A ball screw runs along the top of a gantry beam, and the support that takes its thrust has to be held at the right height and in line. With the datum on the beam's top under the support's middle, x along the beam, two T-slots for M6 nuts run along x at y ±19.05, with mouths 8.2 mm wide. The screw's axis lies at y = 0, 40 mm up. The support's centre height is 28 mm; its foot is 27 mm in x and 70 mm in y, and four M6 screws come down through it at x ±7.5, y ±27, reaching 10 mm below the foot. Peak thrust is 2.2 kN along x, either way. Sixty a year.

The axis height less the support's centre height leaves 40 − 28 = 12 mm, so this is a 12 mm pad, milled from 6061-T6 in two set-ups. It measures 50 × 82 mm.

Four M6 threads at x ±7.5, y ±27 go right through, so the screws have their full 10 mm. Four more M6 screws at x ±18, y ±19.05 hold the pad to the slots. Their heads sink 6.5 mm, under the support's seat.

A tongue 20 × 8 × 2 mm under the pad enters the front slot's mouth and sets the pad roughly in line with the beam. Its 0.2 mm of play still lets the pad turn by about 0.6°, so the pad is squared to the beam and its screws are tightened before the support goes on, whose bearing cover then bars the key from two of them. The support can turn about as much on its own four screws, so the ball screw is gauged parallel to the beam before those are tightened. Along the slot only friction holds: four screws at about 6 kN each and a friction of 0.15 give 3.6 kN against 2.2 kN. The thrust also tips the pad, with 2.2 kN × 40 mm = 88 N m. The two far screws, 43 mm from the edge, take 1 kN each.

The model, in build123d:

```python
"""Fixed riser."""

from types import SimpleNamespace
from build123d import *

CLEAR = {3: 3.4, 4: 4.5, 5: 5.5, 6: 6.6, 8: 9}
COUNTERBORE = {3: 6, 4: 8, 5: 9, 6: 11, 8: 15}
M6_SINK = 6.5
BEAM_PITCH = 38.1
X = SimpleNamespace(
    d=20, lead=10, starts=2, thread=1320, motor=134, shaft=37,
    journal=15, journal_l=44, stub=12, stub_l=24, neck=16.8, tail_l=13, groove=14.3,  # ends for BK15 and BF15 bearings
    nut=36, flange=58, flats=44, circle=47, bolt=6, port=22.5, port_r=28.5,  # DIN 69051 nut
    housing_w=62, housing_l=58, above=25, below=24, mounts=50, mount_thread=14, buffer_t=20,
    width=70, height=52, centre=28, shoulder=38, slope=7, crown=40, bevel=6, length=27, cover=6, bolts=54, rows=15, sink=8,
    bearing=(15, 32, 9), tail=(15, 32, 9), ring=20.4, collar=20, seal=26, clip=(2.2, 3.6, 3.3),
    locknut=22, locknut_l=8, coupling=40, coupling_l=66, hub=25, clamp=5, clamp_l=16, clamp_r=13,
    standoff=1, spider_bore=18, jaw_bore=22,
)
RISER_L, RISER_W, RISER_T, RISER_R, RISER_BOLTS = 50, 82, 12, 1, 36
TONGUE_L, TONGUE_W, TONGUE_H = 20, 8, 2  # in the beam's front top slot


def grid(dx, dy, x=0, y=0):
    """The four corners of a hole pattern about x, y."""
    return [(x + i * dx / 2, y + j * dy / 2) for i in (-1, 1) for j in (-1, 1)]


RISER_HOLES = grid(RISER_BOLTS, BEAM_PITCH)
FIXED_RISER_TAPS = grid(X.rows, X.bolts)
taps = FIXED_RISER_TAPS

with BuildPart() as pad:
    with BuildSketch():
        RectangleRounded(RISER_L, RISER_W, RISER_R)
    extrude(amount=RISER_T)
    with BuildSketch():
        with Locations((0, -BEAM_PITCH / 2)):
            RectangleRounded(TONGUE_L, TONGUE_W, RISER_R)
    extrude(amount=-TONGUE_H)
    with Locations(Plane.XY.offset(RISER_T)):
        with Locations(*RISER_HOLES):
            CounterBoreHole(CLEAR[6] / 2, COUNTERBORE[6] / 2, M6_SINK)
        with Locations(*taps):
            Hole(3)

result = pad.part
```
